A transformer's coil has to stay centred in its core until epoxy is poured round both. On each side, between the coil's taped flank and the paper-lined core, a gap of about 3 mm remains; it varies from coil to coil. The gap is 126.5 mm deep, front to back, and 91 mm of its length is free between two bands of tape. Two of these parts fill each gap, pushed in from the front. The coil weighs about 7 kg and may lie on either side. The part stays in for good, close to live windings at up to 130 °C, and the resin must still flow past it. With four in each transformer, 8,000 are used yearly.

This part sits between live wire and earthed steel, so it must insulate, stay stiff when hot and bond to epoxy. GPO-3, a glass-polyester laminate in a class 180 grade, does all three and comes as sheet. Sawing it into strips needs no tool, and the fitter can pick the thickness that suits each coil; 3 mm is the nominal one.

The load is small: 70 N on two strips 25 mm wide presses at about 0.01 MPa. So the width is set by the resin's way. Two strips at 60 mm pitch leave 35 mm open between them and about 3 mm to each tape band.

The strip is 120 mm long and ends about 3 mm inside the core's faces. Its leading end is cut to a chisel nose, 5.2 mm long over the 3 mm thickness, so that it starts easily and slides along the paper without catching an edge.

CAD program (FreeCAD, mm):

```python
"""Wedge."""

import math
import FreeCAD as App
import Part
from FreeCAD import Vector

WINDOW_W = 52
BORE_PLAY = 0.5
BUILD = {"tube": 3, "inner secondary": 10, "paper": 0.5, "outer secondary": 10, "barrier": 4, "primary": 20, "wrap": 0.5}
LINER_T = 0.5
WEDGE_T = WINDOW_W - BORE_PLAY - sum(BUILD.values()) - LINER_T  # picked to suit each coil
WEDGE_W = 25
WEDGE_L = 120
WEDGE_NOSE = 60


def nosed_strip(length, width, thickness):
    """Along z, with a chisel nose at its lower end."""
    nose = thickness * math.tan(math.radians(WEDGE_NOSE))
    x, y, z = -width / 2, thickness / 2, length / 2
    profile = Part.makePolygon([
        Vector(x, -y, nose - z),
        Vector(x, y, -z),
        Vector(x, y, z),
        Vector(x, -y, z),
        Vector(x, -y, nose - z),
    ])
    return Part.Face(profile).extrude(Vector(width, 0, 0))


def make_wedge():
    return nosed_strip(WEDGE_L, WEDGE_W, WEDGE_T)


result = make_wedge()
Part.show(result)
```
